- Needed: 3,000 a year of a flexible gripper end that takes a part by a flat-sided boss, 8.5 mm wide with edges 1 to 1.5 mm high.
- It must press 0.79 N on each of the two faces at −80 kPa (40 g part, 1 g lift, friction 0.5), and no more than 2 N.
- Pressure of +60 kPa opens it; vented, it returns to rest.
- It mounts on a metal spigot under a flat hexagon face. From that face down: neck 11.6 mm diameter for 4 mm; flange 12 mm across flats with corners turned to 13.2 mm, ending at 5 mm; cone to 10.4 mm diameter at 7 mm. Air enters by a 2 mm hole on the axis.
- The mounting must be airtight and carry static to the spigot, 0.1 MΩ to 1 GΩ from the tips.
- Parts arrive at up to 120 °C.
- Space: 42 mm below the hexagon face, 30 mm circle when open.

At −80 kPa a 15.6 mm chamber gives 0.08 × π/4 × 15.6² = 15.3 N of thrust on the palm, which tips two solid fingers inward. The boss needs 0.79 N at each tip; I estimate 1.1 N, to be tested.

The body is compression moulded in carbon-filled silicone, which bears the heat and conducts. The core comes out through the 10.4 mm collar bore, so the chamber stops at one and a half times that. The bore is also 10% under the neck, which makes the seal. Two fingers leave the flanks of the cup unsupported, so the side wall is 2.2 mm thick at the belt to resist folding.

Each finger is a wedge 19 mm long: 8 mm deep at the root, where the moment peaks, and 2.5 mm at the tip. Its inner face slopes at about 28°, which alone would push the boss out. A 2 mm upright land at the tip takes the edge instead, foot first as the finger tips in.

The part in CadQuery (millimetres):

```python
"""Two-finger body D."""

import math
import cadquery as cq

# spigot
NECK_L = 4
CONE_L = 2
SPIGOT_L = 7
RIM_R = 0.3
CROWN = 0.1  # the collar is faintly barrel-shaped
RIDGE = 0.1  # the parting ridge stands out from the belt
RIDGE_H = 0.6
KNUCKLE_R = 0.65  # the palm's crown turns into its rim at this share of the belt's radius
KNUCKLE_DEPTH = 0.72  # and at this share of the dome's depth
LIP_SQUEEZE = 0.03  # the lip is this much longer than the neck; stretched, it shortens and drops in behind the flange
MOUTH = 0.3  # lead-in of the collar's bore
LIP_SLOPE = 45  # degrees; the lip's underside is a ramp, which rides off the core and which the flange's edge bites into
LIP_R = 0.15  # edge of the lip
GROOVE_R = 0.3  # root of the lip
FLOOR_R = 0.5  # between palm and side wall
THROAT_R = 1  # blends of the cone that the collar rides up when it leaves the core
CHAMBER_WIDEST = 0.6  # the chamber has its full width from this far above the belt
COLLAR_D = 17.5
WAIST = 9.4
BELT_D = 20
BELT = 14.5
DOME = 4
# bore, groove and throat
BORE_D = 10.4
GROOVE_D = 12.2
THROAT = 5
BACK_EDGE_R = 0.6
FINGER_EDGE_R = 0.3
ROOT_R = 0.3
CHAMBER_D = 15.6
CHAMBER_RIM = 0.6
CHAMBER_MIDDLE = 0.9
COUNT = 2
LENGTH = 19
ROOT_W = 8.4
TIP_W = 7.2
BACK_R = 9.9
TIP_R = 7.4
HEEL = 6.7
HEEL_R = 2
LAND = 2


def rounded(profile, corner, radius):
    """The closed wire with one of its corners rounded."""
    vertex = min(profile.Vertices(), key=lambda v: (v.Center() - cq.Vector(*corner)).Length)
    return profile.fillet2D(radius, [vertex])


def finger_section(back_r, width):
    """A round back between two flat sides."""
    half = width / 2
    corner = math.sqrt(back_r ** 2 - half ** 2)
    return (
        cq.Sketch()
        .arc((corner, -half), (back_r, 0), (corner, half))
        .segment((corner, half), (HEEL_R, half))
        .segment((HEEL_R, half), (HEEL_R, -half))
        .close()
        .assemble()
        .vertices(">X")
        .fillet(BACK_EDGE_R)
    )


def finger():
    """One solid finger on the +X side, hanging from the belt at z = 0."""
    root = finger_section(BELT_D / 2, ROOT_W)
    tip = finger_section(BACK_R, TIP_W)
    bend = (TIP_R, LAND - LENGTH)
    # the gripping face, under the heel
    grip = (
        cq.Workplane("XZ")
        .polyline([(0, -HEEL), (0, -LENGTH), (TIP_R, -LENGTH), bend, (HEEL_R, -HEEL)])
        .close()
        .extrude(ROOT_W, both=True)
    )

    def is_sharp(edge):
        center = edge.Center()
        inner = center.x < TIP_R + FINGER_EDGE_R
        at_tip = center.z < -LENGTH + 0.01
        return center.z < -0.01 and (inner or at_tip)

    return (
        cq.Workplane("XY")
        .placeSketch(root, tip.moved(cq.Location(cq.Vector(0, 0, -LENGTH))))
        .loft()
        .cut(grip)
        .edges()
        .filter(is_sharp)
        .fillet(FINGER_EDGE_R)
    )


def dome():
    """The palm's outside, from the axis to the belt: the arc of its crown and the arc of its rim."""
    knuckle = cq.Vector(KNUCKLE_R * BELT_D / 2, -KNUCKLE_DEPTH * DOME, 0)
    crown = cq.Edge.makeTangentArc(cq.Vector(0, -DOME, 0), cq.Vector(1, 0, 0), knuckle)
    return crown, cq.Edge.makeTangentArc(knuckle, crown.tangentAt(1), cq.Vector(BELT_D / 2 - RIDGE, 0, 0))


def skin():
    """The outside of a body: collar, flare, belt, domed palm and fingers. The origin lies in the belt."""
    collar_r, belt_r = COLLAR_D / 2, BELT_D / 2
    rim, waist = (collar_r - CROWN, BELT), (collar_r - CROWN, BELT - WAIST)
    one_finger = finger()
    crown, palm_rim = dome()
    profile = (
        cq.Workplane("XY")
        .moveTo(0, -DOME)
        .threePointArc(crown.positionAt(0.5), crown.positionAt(1))
        .threePointArc(palm_rim.positionAt(0.5), (belt_r - RIDGE, 0))
        .lineTo(belt_r + RIDGE, 0)
        .lineTo(belt_r, RIDGE_H)
        .lineTo(*waist)
        .threePointArc((collar_r, BELT - WAIST / 2), rim)
        .lineTo(0, BELT)
        .close()
        .val()
    )
    profile = rounded(profile, rim, RIM_R)
    # between two fingers
    body = cq.Workplane("YZ").placeSketch(cq.Sketch().face(profile)).revolve(360, (0, 0, 0), (0, 1, 0))
    for i in range(COUNT):
        body = body.union(one_finger.rotate((0, 0, 0), (0, 0, 1), i * 360 / COUNT))

    def is_root(edge):
        center = edge.Center()
        return (
            -DOME < center.z < -RIDGE
            and abs(center.x) > HEEL_R - ROOT_R
            and abs(center.y) < ROOT_W / 2
        )

    return body.edges().filter(is_root).fillet(ROOT_R)


def chamber():
    """The round room in a body: the spigot's seat, a thick throat that bears the vacuum, and the chamber over the palm"""
    bore_r, groove_r, chamber_r = BORE_D / 2, GROOVE_D / 2, CHAMBER_D / 2
    hook, spigot_end = BELT - NECK_L * (1 + LIP_SQUEEZE), BELT - SPIGOT_L
    rise = (groove_r - bore_r) / 2 * math.tan(math.radians(LIP_SLOPE))
    lip, lip_root, groove_end = (bore_r, hook + rise), (groove_r, hook - rise), (groove_r, spigot_end + CONE_L)
    seat_end, throat, widest = (bore_r, spigot_end), (bore_r, THROAT), (chamber_r, CHAMBER_WIDEST)
    flat = CHAMBER_MIDDLE - DOME

    # The palm's rim, evenly thick
    crown, palm_rim = dome()

    def floor(arc, x):
        center = arc.arcCenter()
        return (x, center.y - math.sqrt((arc.radius() - CHAMBER_RIM) ** 2 - (x - center.x) ** 2))

    knuckle = crown.positionAt(1)
    floor_knuckle = knuckle + (crown.arcCenter() - knuckle).normalized() * CHAMBER_RIM
    flat_r = math.sqrt((crown.radius() - CHAMBER_RIM) ** 2 - (crown.arcCenter().y - flat) ** 2)
    floor_rim = floor(palm_rim, chamber_r)

    # Flat floor, side wall, throat and seat
    profile = (
        cq.Workplane("XY")
        .moveTo(0, flat)
        .lineTo(flat_r, flat)
        .threePointArc(floor(crown, (flat_r + floor_knuckle.x) / 2), floor_knuckle)
        .threePointArc(floor(palm_rim, (floor_knuckle.x + chamber_r) / 2), floor_rim)
        .lineTo(*widest)
        .lineTo(*throat)
        .lineTo(*seat_end)
        .lineTo(*groove_end)
        .lineTo(*lip_root)
        .lineTo(*lip)
        .lineTo(bore_r, BELT - MOUTH)
        .lineTo(bore_r + MOUTH, BELT)
        .lineTo(0, BELT)
        .close()
        .val()
    )
    # Every edge that the collar passes over is round
    for corner, radius in ((floor_rim, FLOOR_R), (widest, THROAT_R), (throat, THROAT_R), (seat_end, FLOOR_R),
                           (groove_end, FLOOR_R), (lip_root, GROOVE_R), (lip, LIP_R)):
        profile = rounded(profile, corner, radius)
    return cq.Workplane("XZ").placeSketch(cq.Sketch().face(profile)).revolve(360, (0, 0, 0), (0, 1, 0))


outside, room = skin(), chamber()

result = outside.cut(room)
```
